A stepper motor moves a robot's hand in and out along a steel gear rack, and this pinion on its shaft does the driving. The rack has module 0.8 and 20° pressure angle, lies flat on the arm and is 6.35 mm high; its pitch line is 6.8 mm from the motor's axis. The vertical 5 mm shaft, with a flat, comes from above and ends 1.35 mm over the arm. The plate that carries the motor has its underside 13 mm above the arm, with a 22.3 mm hole round the shaft; the motor's face boss starts at 17.35 mm. The peak force is 20 N, in both directions, and the pinion must come off with a hand tool. We need ten a year.

A pitch radius of 6.8 mm at module 0.8 gives 17 teeth, which is about the fewest that a standard 20° hob cuts without undercut.

I turn and ream the blank from C360 brass in one chucking, so bore and teeth share an axis, then hob it. Brass runs well against a steel rack with little grease, and the pinion is the cheaper of the two to replace.

The toothed part is 7 mm long. Set 0.6 mm above the arm, it meets the rack over 5.75 mm. With a form factor of 0.3, 20 / (5.75 x 0.8 x 0.3) gives 14 MPa at the tooth root.

Above it, a hub brings the length to 14 mm. At 11.4 mm diameter it is smaller than the teeth's 11.6 mm root circle, so the hob runs out freely. Its M3 set screw sits 11.1 mm above the arm, just under the motor's plate, where a key reaches it.

The part in CadQuery (millimetres):

```python
"""Reach pinion."""

import math
import cadquery as cq

MODULE, PINION_TEETH, PRESSURE_ANGLE, BACKLASH = 0.8, 17, 20, 0.08
PINION_R = MODULE * PINION_TEETH / 2
PINION_FACE = 7
PINION_L = 14
PINION_HUB = 11.4
PINION_BORE = 5
sin, cos, tan = (lambda a, f=f: f(math.radians(a)) for f in (math.sin, math.cos, math.tan))


def polar(r, a):
    return (r * cos(a), r * sin(a))


base, root, tip = PINION_R * cos(PRESSURE_ANGLE), PINION_R - 1.25 * MODULE, PINION_R + MODULE
involute = lambda r: math.tan(a := math.acos(base / max(r, base))) - a
half = lambda r: math.degrees((math.pi * MODULE / 2 - BACKLASH) / (2 * PINION_R) + involute(PINION_R) - involute(r))
point = lambda r, tooth, s: polar(r, 360 * tooth / PINION_TEETH + s * half(r))
radii = [base + (tip - base) * k / 4 for k in range(5)]

profile = cq.Workplane("XY").moveTo(*point(root, 0, -1))
for k in range(PINION_TEETH):
    profile = (
        profile.lineTo(*point(base, k, -1))
        .spline([point(r, k, -1) for r in radii[1:]], includeCurrent=True)
        .threePointArc(polar(tip, 360 * k / PINION_TEETH), point(tip, k, 1))
        .spline([point(r, k, 1) for r in radii[-2::-1]], includeCurrent=True)
        .lineTo(*point(root, k, 1))
        .threePointArc(polar(root, 360 * (k + 0.5) / PINION_TEETH), point(root, k + 1, -1))
    )

hub = cq.Workplane("XY").circle(PINION_HUB / 2).extrude(PINION_L)
cross_hole = (
    cq.Workplane("YZ")
    .center(0, (PINION_FACE + PINION_L) / 2)
    .circle(3 / 2)
    .extrude(PINION_HUB / 2)
)
pinion = (
    profile.close()
    .extrude(PINION_FACE)
    .union(hub)
    .faces(">Z")
    .workplane(origin=(0, 0, PINION_L))
    .hole(PINION_BORE)
    .cut(cross_hole)
)

result = pinion
```
